- Drives a toy robot of 130 g along smooth floors; one at each end of the axle.
- Datum: the axle's centre, at the wheel's inner face.
- Hub: a flat plastic flange, 23.75 mm across, lies on the inner face. Two tapping screws, 2 mm thick, come through it 6 mm from the centre, on opposite sides, and reach 2.8 mm past it.
- The 2 mm axle ends flush with the flange. The wheel must stop it there when the hub is pressed on.
- The axle lies 15 mm above the body's lower edge. A tail roller touches the floor 10.5 mm below that edge, and the body should stand level.
- Torque: 31 mN m at most.
- Should look like a spoked wheel.
- 40,000 a year.

A level body fixes the radius at 15 + 10.5 = 25.5 mm, so the wheel is 51 mm across.

It is laser-cut from 3 mm plywood, with no hole in the middle: the solid centre is the stop for the axle's end, so the hub can't be pressed on too far. The screws reach 2.8 mm, just short of the outer face. Their 1.5 mm pilots go right through, as the laser cuts them.

Should one wheel take all of the 31 mN m, each screw carries 31 / 12 = 2.6 N sideways, which is little for 2 mm screws in plywood.

Real spokes would weaken the disc and take longer to cut. Two rings and six spokes are scored 0.3 mm deep instead. The rim is bare wood, and its grip on a smooth floor is to be tested.

The model, in CadQuery:

```python
"""Wheel."""

import cadquery as cq

T = 3
SCORE_W = 0.3
SCORE_DEPTH = 0.3
SCREW_PILOT = 1.5
WHEEL_D = 51
WHEEL_RINGS = (42.5, 10.5)
SPOKES = 6
HUB_SCREW_R = 6


def scored_ring(d):
    return (
        cq.Workplane("XY", origin=(0, 0, T))
        .circle((d + SCORE_W) / 2)
        .circle((d - SCORE_W) / 2)
        .extrude(-SCORE_DEPTH)
    )


def wheel_grooves():
    """Rim, hub and spokes."""
    outer, inner = WHEEL_RINGS
    spokes = (
        cq.Workplane("XY", origin=(0, 0, T))
        .polarArray((outer + inner) / 4, 180 / SPOKES, 360, SPOKES)
        .rect((outer - inner) / 2, SCORE_W)
        .extrude(-SCORE_DEPTH)
    )
    return scored_ring(outer).union(scored_ring(inner)).union(spokes)


wheel = (
    cq.Workplane("XY")
    .circle(WHEEL_D / 2)
    .polarArray(HUB_SCREW_R, 0, 360, 2)
    .circle(SCREW_PILOT / 2)
    .extrude(T)
    .cut(wheel_grooves())
)

result = wheel
```
